This closes a robotic mower's lower body and carries its controls, in sun and rain. Datum: ground under the drive axle's middle, nose −y, mm.
- Lower body: rim z 128, x ±112, y 92 to −302, corners 18; cord seal pushes 1 N/mm; screws (±121.5,60/−55/−135/−240), (±60,−311.5), (±35,101.5).
- Height unit: 81 mm round, top z 168, 20 mm neck at (0,−130); detent screw (31,−108,179).
- Keypad board: 60×76 at (0,−38), top face z 196, screws (±24,−64/−12); keys 14 mm at (±16,−28/−48), (0,−64), lamps 3 mm at (0,−30/−44), all under a glued 0.2 mm film that keeps the rain out.
- Main board: 160×100 at (0,−10), top face z 123.6; its leads loop above it to z 162.
- Sensor boards, top face z 165.5: screws (−65,−102/−78), (63,−52/−28).
- 3 mm hinge pins along x: lid y 14/z 196; stop bar x ±74/y −10/z 187.5, its springs at (±71,47).
- Lid: half-width 54 at y 22, 42 at y −167, lower edge z 186, catch magnet (−30,−108).
- Caster towers (±90,−285) reach z 136.
- Charge socket: 12 mm hole, (0,−245).
- A charging pocket hangs over the nose: |x|<46, ahead of y −277, down to z 132.
- 20,000 yearly.

The contents differ in height, so the cover rises in three storeys: z 141 over the caster towers, 172 over the height unit, and 206 for the keypad. One moulding in ASA stands the sun and leaves no joints between them. Walls are 3 mm, with ribs 6 mm deep under the roofs.

The seal runs about 1.2 m, so twelve screws hold some 100 N each. Each has an ear between two gussets, which pass that force into the wall.

At the nose the charging pocket leaves no height for a wall above the flange. Two ribs below it, 20 and 14 mm deep, one each side of the seal, keep the flange straight there.

The neck passes a raised boss with a seat for an O-ring. The stop bar's pins lie in forks, held at both ends. A wall round the height knob carries the lid, with a finger notch at its front. Pins on slides core the hinge holes.

The part in CadQuery (millimetres):

```python
"""Cover."""

import math
import cadquery as cq

WALL = 3
DRAFT, LEAST_DRAFT = 1.0, 0.6  # degrees
SIDES = (1, -1)  # the mower's left and right
BUMP_AT = (72, -40)
TUB = [(112, 92), (112, -302)]
TUB_R = 18
RIM_Z = 128
RIM_W = 6.6
COVER_SCREWS = [(121.5, 60), (121.5, -55), (121.5, -135), (121.5, -240), (60, -311.5), (35, 101.5)]
EAR_GUSSET = 5.5
NOSE_BEAM = [(-310.4, 20, 2.4), (-297, 14, 2.1)]  # y, depth, thickness: ribs under the cover, each side of the gasket, where the port leaves no room for a wall
CHARGE_AT = (0, -245)
SOCKET_HOLE = 12
LOW_ROOF_Z, HIGH_ROOF_Z = 141, 172
HIGH_ROOF = [(86, 84), (86, -182)]
ROOF_RIBS = [((0, y), (115, y), LOW_ROOF_Z) for y in (-200, -222)] + [((46, y), (90, y), HIGH_ROOF_Z) for y in (-150, -110, -70, 0)] + [((0, 62), (90, 62), HIGH_ROOF_Z)]
BOARD_T = 1.6
HALL_HOLES = [(-12, -2), (12, -2)]
HALL_EYE = 7
HALL_STAND = 3.5
KEYPAD_AT = (0, -38)
KEYPAD_Z = 194.4
KEYPAD_HOLES = [(x, y) for x in (-24, 24) for y in (-26, 26)]
KEYS = [(-16, 10), (16, 10), (-16, -10), (16, -10), (0, -26)]
KEY_D, LAMPS, LAMP_D = 14, [(0, 8), (0, -6)], 3
LID = [(54, 22, 0), (42, -167, 30)]
LID_Z = 202
LID_LOW_Z = 186
POD = [(42, 22, 1), (36, -96, 24)]  # the raised keypad field
POD_Z, FILM_T, FILM_INSET = 206, 0.2, 3.8
HINGE_Y, HINGE_Z, HINGE_X, LID_SWING = 14, 196, 33.5, 100
PIN_D = 3
EAR_X = 56.3
CATCH_AT = (-30, -108)
FINGER_W, FINGER_H = 24, 8  # notch under the lid's nose
STOP_LOW_Z = 183.5
STOP_HINGE_Y = -10
STOP_HINGE_Z = 187.5
STOP_ARM_X = 74
STOP_FORK = 3.6
STOP_PIN_L = 12
STOP_POST = (71, 47)
STOP_MAGNET_AT = (-STOP_ARM_X, -90)
SPINDLE = (0, -130)
NECK_D = 20
NECK_SEAL_Z, NECK_BOSS_Z = HIGH_ROOF_Z + 0.4, HIGH_ROOF_Z + 3  # floor and top of the seat for the O-ring round the neck
DIAL_R = 27
DIAL_Z = 182
DETENT_R = 22
LEAF_L = 31
LEAF_Z = 179
MAGNET_SEAT = 6.1  # for 6 x 3 magnets, glued
PILOT = {2.9: 2.3, 3.5: 2.8, 4.2: 3.4}  # cored holes for thread-forming screws


def both(half):
    """An outline from its left half."""
    return [*half, *((-p[0], *p[1:]) for p in reversed(half) if p[0])]


def pairs(spots):
    return [(side * x, y) for x, y in spots for side in SIDES]


def polar(radius, angle, about=(0, 0)):
    return (about[0] + radius * math.cos(math.radians(angle)), about[1] + radius * math.sin(math.radians(angle)))


def outline(points, radius=0.0, grow=0.0, plane="XY", level=0.0):
    """A polygon with round corners, grown all round. A third number of a point is that corner's own radius."""
    corners = [cq.Vector(p[0], p[1]) for p in points]
    turn = math.copysign(1, sum(a.cross(b).z for a, b in zip(corners, corners[1:] + corners[:1])))
    ends = []
    for k, corner in enumerate(corners):
        come, go = (corner - corners[k - 1]).normalized(), (corners[(k + 1) % len(corners)] - corner).normalized()
        out = cq.Vector(come.y + go.y, -come.x - go.x) * (turn / (1 + come.dot(go)))
        corner, r = corner + out * grow, points[k][2] if len(points[k]) > 2 else radius
        if not r:
            ends.append([corner])
            continue
        r = max(r + grow * turn * math.copysign(1, come.cross(go).z), 0.3)
        half = math.acos(come.dot(go)) / 2
        ends.append([corner - come * (r * math.tan(half)), corner + (go - come).normalized() * (r * (1 / math.cos(half) - 1)), corner + go * (r * math.tan(half))])
    sketch = cq.Workplane(plane).workplane(offset=level).moveTo(ends[0][0].x, ends[0][0].y)
    for here, there in zip(ends, ends[1:] + ends[:1]):
        if len(here) == 3:
            sketch = sketch.threePointArc(here[1], here[2])
        sketch = sketch.lineTo(there[0].x, there[0].y)
    return sketch.close()


def rect(width, length, at=(0, 0)):
    return [(at[0] + i * width / 2, at[1] + j * length / 2) for i, j in ((1, 1), (-1, 1), (-1, -1), (1, -1))]


def stack(points, radius, levels, plane="XY"):
    """A solid through one outline at several levels: (height, grown by)."""
    return cq.Workplane(obj=cq.Solid.makeLoft([outline(points, radius, grow, plane, z).val() for z, grow in levels], True))


def drafted(points, radius, wide, narrow, grow=0.0, draft=DRAFT, plane="XY"):
    """An outline drawn from the level where it is widest to the other, with draft."""
    return stack(points, radius, [(wide, grow), (narrow, grow - abs(narrow - wide) * math.tan(math.radians(draft)))], plane)


def prism(points, start, end, plane="XY", radius=0.0, grow=0.0):
    return outline(points, radius, grow, plane, start).extrude(end - start)


def pegs(spots, d, wide, narrow, draft=DRAFT):
    """Bosses or cored holes: d across at one level, tapering to the other."""
    height = abs(narrow - wide)
    cone = cq.Solid.makeCone(d / 2, d / 2 - height * math.tan(math.radians(draft)), height, cq.Vector(0, 0, 0), cq.Vector(0, 0, math.copysign(1, narrow - wide)))
    return cq.Workplane("XY").workplane(offset=wide).pushPoints(spots).eachpoint(lambda place: cone.moved(place), True)


def holes(spots, d, start, end, plane="XY"):
    return cq.Workplane(plane).workplane(offset=start).pushPoints(spots).circle(d / 2).extrude(end - start)


def rib(a, b, root, tip, thick=1.6, draft=LEAST_DRAFT):
    """A drafted web from a to b."""
    along = cq.Vector(*b) - cq.Vector(*a)
    return drafted(rect(along.Length, thick, (along.Length / 2, 0)), 0, root, tip, draft=draft, plane=cq.Plane((*a, 0), along, (0, 0, 1)))


def moved(spots, by):
    return [(x + by[0], y + by[1]) for x, y in spots]


def and_mirrored(part):
    return part.add(part.mirror("YZ"))


ALONG_X = "YZ"  # outlines in y, z
ALONG_Y = "XZ"  # outlines in x, z; its levels count toward the nose
HALL_Z = HIGH_ROOF_Z - WALL - HALL_STAND - BOARD_T
STOP_PLACE = cq.Location((STOP_MAGNET_AT[0] + HALL_EYE, STOP_MAGNET_AT[1], HALL_Z), (0, 0, 90))
BUMP_PLACE = cq.Location((BUMP_AT[0] - HALL_EYE, BUMP_AT[1], HALL_Z), (0, 0, -90))
ROOF_HALL_PLACES = [STOP_PLACE, BUMP_PLACE]


def hall_screws(places):
    return [(place * cq.Location(cq.Vector(*at))).toTuple()[0][:2] for place in places for at in HALL_HOLES]


def outward(x, y):
    """A plane at a point outside the tub, its x pointing away from the nearest wall."""
    (side, rear), (_, front) = TUB
    return cq.Plane((x, y, 0), (0, y, 0) if y > rear or y < front else (x, 0, 0), (0, 0, 1)), max(y - rear, front - y, abs(x) - side)


def cover_body(inset):
    """The cover's three storeys: over the tub, over board and height unit, and the keypad's pod."""
    (x, rear), (_, front) = TUB
    low = both([(x, rear, TUB_R), (x, front, TUB_R), (50, front, 8), (48, -272, 8)])
    slant = inset * 0.4
    return (
        stack(low, 0, [(RIM_Z + (-1 if inset else 1), -inset), (LOW_ROOF_Z - 3 - slant, -inset - 0.3), (LOW_ROOF_Z - inset, -3.3 - slant)])
        .union(stack(both(HIGH_ROOF), 26, [(LOW_ROOF_Z - 5, -inset), (HIGH_ROOF_Z - 3 - slant, -inset - 1), (HIGH_ROOF_Z - inset, -4 - slant)]))
        .union(stack(both(POD), 0, [(HIGH_ROOF_Z - 5, 0.5 - inset), (POD_Z - 1.5 - slant * 3, -inset), (POD_Z - inset, -1.5 - inset * 0.8)]))
    )


DETENT_AT = (SPINDLE[0] + LEAF_L, SPINDLE[1] + DETENT_R)
LID_REST_Z = HINGE_Z - (LID[0][1] - HINGE_Y) * math.sin(math.radians(LID_SWING)) + (LID_Z - HINGE_Z) * math.cos(math.radians(LID_SWING))


def cover_ear(x, y):
    """A cover screw's ear and the gussets that tie it to the wall."""
    place, reach = outward(x, y)
    top, root = RIM_Z + WALL, RIM_W - reach - 1
    ear = prism([(4.6, 7, 4), (root, 13), (root, -13), (4.6, -7, 4)], RIM_Z, top, place)
    side = prism([(-reach - 1.5, top - 1), (3, top - 1), (3, top + 0.6), (-reach - 1.5, top + 6.6)], -9, 9, ALONG_Y)
    for v in (-EAR_GUSSET, EAR_GUSSET):
        gusset = side.intersect(rib((-reach - 3, v), (5, v), top - 2, top + 8, 2.1))
        ear = ear.union(cq.Workplane(obj=gusset.val().moved(cq.Location(place))))
    return ear


def hinge_ear(x, y, z):
    """It stands on the cover's roof and takes a hinge pin at y, z."""
    side = prism([(y - 7, HIGH_ROOF_Z - 2), (y + 7, HIGH_ROOF_Z - 2), (y + 3.8, z + 3.6, 3.6), (y - 3.8, z + 3.6, 3.6)], x - 3, x + 3, ALONG_X)
    return side.intersect(rib((x, y - 9), (x, y + 9), HIGH_ROOF_Z - 1, z + 5, 3.6))


STOP_PIN_X = STOP_ARM_X - STOP_PIN_L / 2

roof, beam = HIGH_ROOF_Z, COVER_SCREWS[4][0] - 9
keypad_screws = moved(KEYPAD_HOLES, KEYPAD_AT)
roof_hall_screws = hall_screws(ROOF_HALL_PLACES)

cover = (
    prism(both(TUB), RIM_Z, RIM_Z + WALL, radius=TUB_R, grow=RIM_W)
    .union(prism(rect(2 * beam + 4, 6, (0, NOSE_BEAM[0][0] + 1.5)), RIM_Z, RIM_Z + WALL))
    .union(cover_body(0))
)
for at in pairs(COVER_SCREWS):
    cover = cover.union(cover_ear(*at))

# the knob's well, which the lid rests on, and the ledges that stop it when open
well = drafted(both(LID), 0, roof - 1, LID_LOW_Z, 0.2).cut(drafted(both(LID), 0, LID_LOW_Z + 1, roof - 2, -1.8))
notch = drafted(rect(FINGER_W, 12, (0, LID[1][1])), 0, LID_LOW_Z + 1, LID_LOW_Z - FINGER_H, draft=10)
cover = cover.union(well.intersect(prism(rect(120, 80, (0, -140)), roof - 2, LID_Z)).cut(notch))
cover = cover.union(and_mirrored(rib((POD[0][0] - 1, 19), (LID[0][0] - 2, 19), roof - 1, LID_REST_Z, 3)))

cover = cover.union(and_mirrored(hinge_ear(EAR_X, HINGE_Y, HINGE_Z)))
for side in SIDES:
    cover = cover.union(and_mirrored(hinge_ear(STOP_ARM_X + side * STOP_FORK, STOP_HINGE_Y, STOP_HINGE_Z)))

cover = (
    cover.union(pegs(pairs([STOP_POST]), 7.3, roof - 1, STOP_LOW_Z + WALL, LEAST_DRAFT))
    .union(pegs([CATCH_AT], 10, roof - 1, LID_LOW_Z))
    .union(pegs([DETENT_AT], 7, roof - 1, LEAF_Z))
    .union(rib(DETENT_AT, (DETENT_AT[0] - 8, DETENT_AT[1]), roof - 1, LEAF_Z, 3))
    .union(holes([(DETENT_AT[0] - 6, DETENT_AT[1])], 2, LEAF_Z - 1, LEAF_Z + 1.5))  # leaf's peg
    .union(rib(polar(DIAL_R + 1.5, -90, SPINDLE), polar(DIAL_R + 5, -90, SPINDLE), roof - 1, DIAL_Z + WALL))  # dial's pointer
)

cavity = cover_body(WALL)
for a, b, z in ROOF_RIBS:
    cavity = cavity.cut(and_mirrored(rib(a, b, z - 1, z - 9, 2.1)))
cover = cover.cut(cavity)

for y, depth, thick in NOSE_BEAM:
    cover = cover.union(rib((-beam, y), (beam, y), RIM_Z + 1, RIM_Z - depth, thick))
cover = (
    cover.union(pegs([SPINDLE], NECK_D + 7.6, roof - 1, NECK_BOSS_Z))
    .union(pegs(keypad_screws, 6.6, POD_Z - 1, KEYPAD_Z + BOARD_T))
    .union(pegs(roof_hall_screws, 6.6, roof - 1.5, HALL_Z + BOARD_T))
    .union(pegs(roof_hall_screws, 6.6, roof - 0.5, roof + 3.5))
    .union(and_mirrored(rib((HINGE_X - 2.5, HINGE_Y), (POD[0][0] - 2, HINGE_Y), POD_Z - 2.2, HINGE_Z - 3.2, 6.4)))
)

cover = (
    cover.cut(holes([SPINDLE], NECK_D + 0.3, roof - WALL - 1, NECK_BOSS_Z))
    .cut(holes([SPINDLE], NECK_D + 3.3, NECK_SEAL_Z, NECK_BOSS_Z + 1))
    .cut(prism(both(POD), POD_Z - FILM_T, POD_Z + 1, grow=0.3 - FILM_INSET))
    .cut(holes(moved(KEYS, KEYPAD_AT), KEY_D, POD_Z - 4, POD_Z + 1))
    .cut(holes(moved(LAMPS, KEYPAD_AT), LAMP_D, POD_Z - 4, POD_Z + 1))
    .cut(holes(keypad_screws, PILOT[2.9], KEYPAD_Z, KEYPAD_Z + 9.9))
    .cut(holes(roof_hall_screws, PILOT[2.9], HALL_Z, HALL_Z + 10.1))
    .cut(holes(pairs([STOP_POST]), PILOT[3.5], STOP_LOW_Z + 4, roof))
    .cut(holes([CATCH_AT], MAGNET_SEAT, LID_LOW_Z + 1, LID_LOW_Z - 3))
    .cut(pegs([CATCH_AT], 5, LID_LOW_Z, roof))
    .cut(holes([DETENT_AT], PILOT[2.9], LEAF_Z + 1, roof - 0.3))
    .cut(holes([CHARGE_AT], SOCKET_HOLE, LOW_ROOF_Z - 4, LOW_ROOF_Z + 1))
    .cut(holes(pairs(COVER_SCREWS), 3.9, RIM_Z - 1, RIM_Z + 4))
    .cut(and_mirrored(holes([(HINGE_Y, HINGE_Z)], PIN_D, HINGE_X, EAR_X + 5, ALONG_X)))
    .cut(and_mirrored(holes([(STOP_HINGE_Y, STOP_HINGE_Z)], PIN_D, STOP_PIN_X, STOP_PIN_X + STOP_PIN_L, ALONG_X)))
)

result = cover
```
